- The innermost stage of a telescopic arm that drags totes in and out of a rack. It slides past the tote and carries four swinging fingers.
- Datum: slide centre line, halfway along; x = 0 is the face toward the tote, which must stay smooth.
- Slide: back at x = 18, M5 holes at ±100, ±300 and ±500.
- Fingers: 10 thick, centred at y = ±204 and ±557, pivots 39 below the line at x = 17. Level, they point at the tote and fill 40 to 54 below the line; upright, they stay behind the face.
- Behind it also: finger motors, a circuit board, and belt anchors from y = ±393 outward, 54 up at the negative end and 33 up at the other.
- Screwed on too: a bearing block for each finger, with its face at y = ±210 or ±551, six cable clips, and along the foot a sensor at each end and a cable anchor at y = -385.
- Height: 105 below to 75 above.
- Pull: 216 N at work, 450 N in a jam.
- 300 a year.

A long, thin, stiff piece with the same section all along is a case for extrusion. In 6063, one die gives a 4 mm web 174 high, two flanges 21 deep, and a rib that reaches x = 18 for the slide. A milled plate would need 21 mm of stock, most of it cut away.

The bar is sawn to 1,102, so the end fingers swing just outside it, with 1.2 of air. The middle two must pass through: two slots, 14 wide, run from 57 below the line to the top. They cut the rib and the upper flange. What remains is 44 mm of web with the lower flange, bridged by the slide's steel rail, which is screwed on both sides of each slot.

All screws from the tote's side are countersunk, so nothing catches a carton. The rib is deep enough for M5 threads of 10.5.

The part in build123d (millimetres):

```python
"""Inner plate B. x and y are the brief's, but the slide's centre line is at z = 257."""

import functools
from collections import defaultdict
from build123d import *

WALL_X = 324
SLIDE_T = 17
SLIDE_Z = 257
CHANNEL_YS = (-500, -300, -100, 100, 300, 500)
MIDDLE_T = 12
MIDDLE_X = WALL_X - SLIDE_T - MIDDLE_T
RIB_X, RIB_H = MIDDLE_X - SLIDE_T, 14
FACE_X, WEB_T, INNER_HALF, INNER_Z, INNER_FLANGE = 260, 4, 551, (156, 330), 21
BELT_ZS = (290, 311)
ANCHOR_Y = 393
ANCHOR_SCREWS = [(6, 0), (16, -7), *[(y, way * 8.5) for y in (54, 72) for way in (-1, 1)]]  # outward from the belt anchor's inner end, and up from the belt
FEED_ANCHOR_Y = -385
FEED_ANCHOR_SCREWS = (268.5, 276)
PIVOT_Z = 218
FINGER_SLOT_Y, FINGER_SLOT_W, FINGER_SLOT_Z, FINGER_SLOT_R = 210, 14, 200, 4.5
FINGER_FACES = [(-INNER_HALF, -1), (-FINGER_SLOT_Y, 1), (FINGER_SLOT_Y, -1), (INNER_HALF, 1)]  # y of each block's face, and its way
FINGER_SCREW_YS = (-7, -24, -41)
FINGER_SCREW_DZ = 17
BOARD_Z = 198.5
BOARD_SCREWS = (224, 43)
CLIP_PLACES = ((273, 192), (350, 192), (400, 220))
CLIPS = [(end * y, z) for end in (-1, 1) for y, z in CLIP_PLACES]
TIP_EYE, TIP_EYE_SCREWS = (18, 20, 36), (-5, 5)
PITCH = {2: 0.4, 3: 0.5, 4: 0.7, 5: 0.8, 6: 1, 10: 1.5, 12: 1, 16: 1.5}
CLEAR = {2: 2.2, 3: 3.4, 4: 4.5, 5: 5.5, 6: 6.6, 10: 10.2}
EDGE_BREAK = 0.3  # of cut edges that a hand or a lead meets; pieces too long to tumble are deburred by hand or by the chamfer mill
DOWN = (0, 0, -1)
OUT = (1, 0, 0)
IN = (-1, 0, 0)
BOTH = (-1, 1)


def facing(point, way, across=None):
    """The place at point whose Z points along way."""
    return Location(Plane(point, x_dir=across, z_dir=way))


def outline(*corners):
    """A sketch through corners (u, v), or (u, v, radius) where one is rounded."""
    with BuildSketch() as sketch:
        Polygon(*[corner[:2] for corner in corners], align=None)
        for u, v, *radius in corners:
            if radius:
                fillet(sketch.vertices().sort_by_distance((u, v, 0))[0], radius[0])
    return sketch.sketch


def window(u0, u1, v0, v1, radius):
    return outline((u0, v0, radius), (u1, v0, radius), (u1, v1, radius), (u0, v1, radius))


def section(*corners):
    """Half of a round piece, through corners (diameter, z), or (diameter, z, chamfer)."""
    with BuildSketch() as sketch:
        Polygon(*[(corner[0] / 2, corner[1]) for corner in corners], align=None)
        for d, z, *edge in corners:
            if edge:
                chamfer(sketch.vertices().sort_by_distance((d / 2, z, 0))[0], edge[0])
    return Plane.XZ * sketch.sketch


def pad(sketch, plane, amount, mode=Mode.ADD):
    extrude(plane * sketch, amount=amount, dir=plane.z_dir, mode=mode)


@functools.cache
def drill_shape(steps):
    with BuildPart() as tool:
        revolve(section((0, 0), *[(d, -depth) for d, depth in steps], *[(0, -steps[-1][1])] * bool(steps[-1][0])), Axis.Z)
    return tool.part


def holes(points, way, steps):
    """Holes whose mouths at points look along way; steps are (diameter, depth) down the hole."""
    tool = drill_shape(steps)
    with Locations(*[facing(point, way) for point in points]):
        add(tool, mode=Mode.SUBTRACT)


def tapped(d, depth):
    core, drilled = d - PITCH[d], depth + 3 * PITCH[d]
    return (d, 0), (d, depth), (core, depth), (core, drilled), (0, drilled + 0.3 * core)


def countersunk(d, depth):
    return (2.24 * d, 0), (CLEAR[d], (2.24 * d - CLEAR[d]) / 2), (CLEAR[d], depth)


def cut_edges(part, least):
    """A piece's square edges that are so long or longer. A chamfer on one runs on round tangent corners and bends."""
    sides = defaultdict(list)
    for face in part.faces():
        for edge in face.edges():
            sides[edge].append(face)
    square = lambda edge, a, b: a.normal_at(edge @ 0.5).dot(b.normal_at(edge @ 0.5)) < 0.5
    return [edge for edge, faces in sides.items() if edge.length >= least and len(faces) == 2 and square(edge, *faces)]


def belt_z(side, end):
    """Height of the belt that is anchored at that end of that side's arm."""
    return BELT_ZS[side * end > 0]


def inner_section():
    """The extruded section, across and up: a web, two flanges and the rib for the slide."""
    (low, high), rib = INNER_Z, RIB_X - FACE_X
    return [(0, low, 1), (INNER_FLANGE, low, 1), (INNER_FLANGE, low + WEB_T, 1), (WEB_T, low + WEB_T, 0.5), (WEB_T, SLIDE_Z - RIB_H / 2, 2), (rib, SLIDE_Z - RIB_H / 2, 1),
            (rib, SLIDE_Z + RIB_H / 2, 1), (WEB_T, SLIDE_Z + RIB_H / 2, 2), (WEB_T, high - WEB_T, 2), (INNER_FLANGE, high - WEB_T, 1), (INNER_FLANGE, high, 1), (0, high, 1)]


def anchor_screws(side, end):
    return [(end * (ANCHOR_Y + y), belt_z(side, end) + z) for y, z in ANCHOR_SCREWS]


def board_screws():
    return [(u * BOARD_SCREWS[0] / 2, BOARD_Z + v * BOARD_SCREWS[1] / 2) for u in BOTH for v in BOTH]


side = -1

with BuildPart() as part:
    pad(outline(*inner_section()), Plane.XZ.offset(-INNER_HALF), 2 * INNER_HALF)
    for end in BOTH:
        pad(window(end * (FINGER_SLOT_Y - FINGER_SLOT_W), end * FINGER_SLOT_Y, FINGER_SLOT_Z, INNER_Z[1] + 10, FINGER_SLOT_R), Plane.YZ, INNER_FLANGE, Mode.SUBTRACT)
    chamfer(cut_edges(part, 30), EDGE_BREAK)  # its sawn ends and its slots
    fingers = [(y + way * v, PIVOT_Z + u * FINGER_SCREW_DZ) for y, way in FINGER_FACES for v in FINGER_SCREW_YS for u in BOTH]
    anchors = [place for end in BOTH for place in anchor_screws(side, end)]
    holes([(0, y, z) for y, z in fingers + CLIPS], IN, countersunk(4, WEB_T))
    holes([(0, y, z) for y, z in anchors + board_screws()], IN, countersunk(3, WEB_T))
    holes([(RIB_X - FACE_X, y, SLIDE_Z) for y in CHANNEL_YS], OUT, tapped(5, 10.5))
    holes([(WEB_T + 1 + TIP_EYE[0] / 2, end * (INNER_HALF - TIP_EYE[1] / 2 + y), INNER_Z[0]) for end in BOTH for y in TIP_EYE_SCREWS], DOWN, countersunk(3, WEB_T))
    holes([(x - FACE_X, FEED_ANCHOR_Y, INNER_Z[0]) for x in FEED_ANCHOR_SCREWS], DOWN, countersunk(3, WEB_T))

result = part.part
```
